The body of a diesel generator's exhaust silencer joins five steel discs, each 605.4 mm across, into closed chambers: one near each end of a 2,100 mm length, and three at 550, 1,080 and 1,800 mm from the front end. Gas enters from below through a 304.8 mm pipe, 1,480 mm from the front, at 473 °C and 0.06 bar, and the finished silencer, about 160 kg, hangs from plates at 412 and 1,946 mm. It is lagged, runs only in outages and tests, and must be cheap at 100 a year.

Gas pressure hardly loads it: 0.006 × 303 / 2.28 = 0.8 MPa round the hoop. The wall is chosen to weld well and stay round where it hangs, so I take 2.28 mm sheet, which makes the cylinder 610 outside and 605.4 inside, a direct fit for the discs.

Mild steel under heat-resisting paint keeps the price down. Stainless would resist the acid condensate of short test runs better, and that is the trade-off for a machine that runs few hours.

A blank about 1,909 × 2,100 is rolled and seam welded, with no tooling of its own. The 304.8 mm inlet is cut afterwards. It is half as wide as the shell, and a blank with that hole already in it would roll flat beside the opening.

The model, in build123d:

```python
"""Silencer shell, lying along the x axis with z up. Its front end is at x = 1300, so the inlet, 1480 from there, is at x = 2780."""

from build123d import *

SKIN = 2.28  # steel sheet of the wall
Z = Vector(0, 0, 1)
CUT = Mode.SUBTRACT
FACE_X = 2900
TURBO_X = -120
SILENCER_X = (1300, 3400)
SILENCER_D = 610
SILENCER_BORE = SILENCER_D - 2 * SKIN
TAIL_D = 304.8


def outline(corners):
    """A sketch through corners (u, v), or (u, v, radius) where rounded."""
    with BuildSketch() as shape:
        Polygon(*[c[:2] for c in corners], align=None)
        for u, v, *radius in corners:
            if radius:
                fillet(shape.vertices().sort_by_distance((u, v, 0))[0], radius[0])
    return shape.sketch


def bosses(points, way, diameter, length, mode=Mode.ADD):
    add([Solid.make_cylinder(diameter / 2, length, Plane(origin=Vector(p), z_dir=way)) for p in points], mode=mode)


def turned(profile, mode=Mode.ADD, at=Location(), arc=360):
    """A profile of (x, radius) revolved about the x axis."""
    add(at * revolve(outline(profile), Axis.X, arc, mode=Mode.PRIVATE), mode=mode)


def ring(xs, inside, outside, mode=Mode.ADD, at=Location(), arc=360):
    turned([(xs[0], inside / 2), (xs[1], inside / 2), (xs[1], outside / 2), (xs[0], outside / 2)], mode, at, arc)


with BuildPart() as shell:
    ring(SILENCER_X, SILENCER_BORE, SILENCER_D)
    bosses([(FACE_X + TURBO_X, 0, 0)], -Z, TAIL_D, SILENCER_D, CUT)

result = shell.part
```
